- Takes the drive from a crown gear on a level shaft to an upright steel shaft, in a toy's slow display.
- Datum: the upright axis, with z = 0 at the top of the fixed deck's bearing.
- Bearing in the deck: 4.2 mm bore, from z = 0 down to -4.0.
- Steel shaft: 2 mm across, 16 long, its lower end at z = -6.0. A sun gear is pressed onto it from above and needs a stop at z = 0.2.
- Crown gear: 17 teeth, module 0.8, its axis at z = -15.7. Its teeth stand 5.85 to 7 mm above that axis; their tips are 8.1 mm from the upright axis and their roots 9.8. The ratio is 22 to 17.
- A gear 16.2 mm across and 1.4 thick turns on the crown's axis, right below the upright axis. Its top reaches z = -7.6.
- Load: 26 rpm; up to 19 N mm if the display is held.
- 100,000 needed yearly.

The crown's teeth are reached only at about z = -9, where the top of the other gear also turns. A plain disc would hit that gear, so I make a cup: 22 teeth of module 0.8 round the outside, and a 13.4 mm hollow open below, whose floor clears the gear by 0.6 mm.

Above the cup a 4 mm journal runs in the deck with 0.2 mm of play. Its shoulder lies 0.2 below the bearing, and its end stands 0.2 above and stops the sun gear. Pressing everything home therefore leaves 0.4 mm of float.

The shaft bottoms on a 1 mm floor. Four crush ribs grip its last 3 mm, and the bore above them only guides. Whether they hold the full 19 N mm is to be tested; a slip there would do little harm.

It is moulded in ABS, because 19 / 8.8 = 2.2 N on the teeth at 26 rpm is light work. The gate is on the cup's rim, which nothing passes.

The model, in CadQuery:

```python
"""Input gear. A cup, which the top of the 16.2 mm gear on the crown's axis runs in. The shaft bottoms in its hub, whose journal runs in the deck.
Here z = 0 lies 6.3 mm above the brief's datum: the top of the deck's bearing is at z = -6.3."""

from math import acos, cos, degrees, pi, radians, sin, tan
import cadquery as cq

WALL = 1.2
DRAFT, LEAST_DRAFT = 0.8, 0.6
GRIP = 0.04  # snug seats that are held some other way too, on the diameter
CRUSH, CRUSH_RIB = 0.2, 0.22  # press fits: how much too tight their ribs are on the diameter, and a rib's foot
PRESSURE_ANGLE, ADDENDUM, DEDENDUM = 20, 0.9, 1.2
BACKLASH = 0.12  # of a module, on each gear
INPUT_GEAR = (22, 0.8, 0)
SHAFT_D = 2
INPUT_Z = -15.9
INPUT_CUP_Z = -13.3
SHORT_SHAFT_Z = -12.3
JOURNAL_D, JOURNAL_Z, PRESS_LENGTH = 4, (-10.5, -6.1), 3  # the input gear's journal in the deck, whose end stops the sun


def polar(r, angle):
    return (r * cos(radians(angle)), r * sin(radians(angle)))


def narrowing(length, draft):
    return length * tan(radians(draft))


def turned(profile):
    """A profile of (radius, z) revolved about z."""
    return cq.Workplane("XZ").polyline(profile).close().revolve(360, (0, 0, 0), (0, 1, 0))


def ribs(d, z0, z1, count=4, lead=0.2, crush=CRUSH):
    """The narrow ribs of a press seat for a pin of diameter d, from its mouth at z0 down to z1: only they are tight; they crush at about 10 N a millimetre, which leaves 15 to 24 MPa in the hubs."""
    bore, tip = d / 2 + GRIP / 2, (d - crush) / 2

    def section(z, r):
        return cq.Wire.makePolygon(
            [
                cq.Vector(bore + 0.06, -CRUSH_RIB / 2, z),
                cq.Vector(bore + 0.06, CRUSH_RIB / 2, z),
                cq.Vector(r, CRUSH_RIB / 8, z),
                cq.Vector(r, -CRUSH_RIB / 8, z),
            ],
            close=True,
        )

    ridge = cq.Solid.makeLoft([section(z0 - lead, bore + 0.05), section(z0 - lead - 0.3, tip), section(z1, tip)], True)
    return [cq.Workplane(obj=ridge).rotate((0, 0, 0), (0, 0, 1), 360 * (k + 0.5) / count) for k in range(count)]


def gear_outline(z, teeth, module, shift, addendum=ADDENDUM, dedendum=DEDENDUM, backlash=BACKLASH):
    """Involute teeth, the first on +x."""
    alpha, pitch_r = radians(PRESSURE_ANGLE), module * teeth / 2
    base, root, tip = pitch_r * cos(alpha), pitch_r + module * (shift - dedendum), pitch_r + module * (shift + addendum)

    def half(r):
        roll = acos(min(base / r, 1))
        return degrees((pi / 2 + 2 * shift * tan(alpha) - backlash) / teeth + tan(alpha) - alpha - tan(roll) + roll)

    step = 360 / teeth
    outline = cq.Workplane("XY", origin=(0, 0, z)).moveTo(*polar(base, -half(base)))
    for k in range(teeth):
        a = step * k
        up, down = ([polar(r, a + side * half(r)) for r in (base, (base + tip) / 2, tip)] for side in (-1, 1))
        outline = (
            outline.threePointArc(up[1], up[2])
            .lineTo(*down[2])
            .threePointArc(down[1], down[0])
            .lineTo(*polar(root, a + half(base)))
            .lineTo(*polar(root, a + step - half(base)))
        )
        if k < teeth - 1:
            outline = outline.lineTo(*polar(base, a + step - half(base)))
    return outline.close().val()


def teeth(gear, z0, z1, draft):
    """A spur gear from z0 to z1, whose teeth thin toward z1."""
    lean = narrowing(z1 - z0, draft) / gear[1]
    wide = gear_outline(z0, *gear)
    thin = gear_outline(z1, *gear, ADDENDUM - lean, DEDENDUM + lean, BACKLASH + 2 * lean)
    return cq.Workplane(obj=cq.Solid.makeLoft([wide, thin], True))


shoulder, end = JOURNAL_Z
rim, floor = INPUT_Z + 3, INPUT_CUP_Z + WALL
press_z = SHORT_SHAFT_Z + PRESS_LENGTH

# the cup's top, the hub and the journal
hub_r = (JOURNAL_D + 1.4) / 2
journal_r = JOURNAL_D / 2 - narrowing(end - shoulder, LEAST_DRAFT)
top = turned(
    [
        (0, rim),
        (15.2 / 2, rim),
        (15.2 / 2 - narrowing(floor - rim, DRAFT), floor),
        (hub_r, floor),
        (hub_r - narrowing(shoulder - floor, DRAFT), shoulder),
        (JOURNAL_D / 2, shoulder),
        (journal_r, end - 0.2),
        (journal_r - 0.2, end),
        (0, end),
    ]
)

cup = cq.Workplane("XY", origin=(0, 0, INPUT_Z)).circle(13.4 / 2).extrude(INPUT_CUP_Z - INPUT_Z)

# the shaft's bore: a free lead-in, then the press seat
free_r, press_r = (SHAFT_D + 0.1) / 2, (SHAFT_D + GRIP) / 2
free_mouth = free_r + narrowing(end - press_z, LEAST_DRAFT)
press_mouth = press_r + narrowing(PRESS_LENGTH, LEAST_DRAFT)
bore = turned(
    [
        (0, end),
        (free_mouth + 0.15, end),
        (free_mouth, end - 0.15),
        (free_r, press_z),
        (press_mouth + 0.02, press_z),
        (press_mouth, press_z - 0.02),
        (press_r, SHORT_SHAFT_Z),
        (0, SHORT_SHAFT_Z),
    ]
)

gear = teeth(INPUT_GEAR, INPUT_Z, rim, LEAST_DRAFT).union(top).cut(cup).cut(bore)
for rib in ribs(SHAFT_D, press_z, SHORT_SHAFT_Z, lead=0.02):
    gear = gear.union(rib)

result = gear
```
